A fish grill basket is held shut by a ring that slides along its two handles, one above the other. Please design the ring.

Each handle is a pair of 4 mm wire legs, 29 mm apart between centres. Squeezed together by hand, the handles touch. Released, the upper one springs up, and it should push with about 25 N when its legs are held 7 mm above the lower ones, centre to centre. Friction from that push keeps the ring in place.

Toward the basket the legs spread and stop the ring. Toward the hand, one lower leg bulges, so that the handle is 40.4 mm wide. The ring must not pass this in use, but it has to go over it once in assembly, when the legs can be squeezed about 4 mm narrower.

It gets greasy, hot and wet, and a gloved hand pulls it. 50,000 a year.

The two handles fix the opening almost by themselves. The legs are 33 mm wide outside, and the bulge makes 40.4 mm. An opening of 37 mm slides with 2 mm a side, yet is 3.4 mm too short to pass the bulge until the legs are squeezed.

Inside it is 12 mm high, against 8 mm for the squeezed handles. On release the legs spread into its rounded ends and settle 6.9 mm apart, which gives the wanted push.

The ring is an oblong link of 3 mm S355 wire, with 25 mm straights and ends of 7.5 mm radius. Its ends butt in the middle of the lower side and need no weld. Each leg presses outward with about 7 N, and the unbroken upper side takes this as 108 N·mm, only 41 MPa. So it is bent on a wire bender, tumbled to smooth it and barrel plated with nickel, all before it goes on the handle.

The part in CadQuery (millimetres):

```python
"""Locking ring."""

import cadquery as cq

SEAM = 0.2  # between the butted ends, which are not welded
RING_WIRE = 3
RING_R = 7.5
RING_SIDE = 25


def ring_path():
    """Its ends are butted in the middle of the lower side."""
    return (
        cq.Workplane("XY")
        .moveTo(SEAM / 2, -RING_R)
        .lineTo(RING_SIDE / 2, -RING_R)
        .threePointArc((RING_SIDE / 2 + RING_R, 0), (RING_SIDE / 2, RING_R))
        .lineTo(-RING_SIDE / 2, RING_R)
        .threePointArc((-RING_SIDE / 2 - RING_R, 0), (-RING_SIDE / 2, -RING_R))
        .lineTo(-SEAM / 2, -RING_R)
        .wire()
    )


path = ring_path()
diameter = RING_WIRE

result = (
    cq.Workplane("YZ", origin=(SEAM / 2, -RING_R, 0))
    .circle(diameter / 2)
    .sweep(path)
)
```
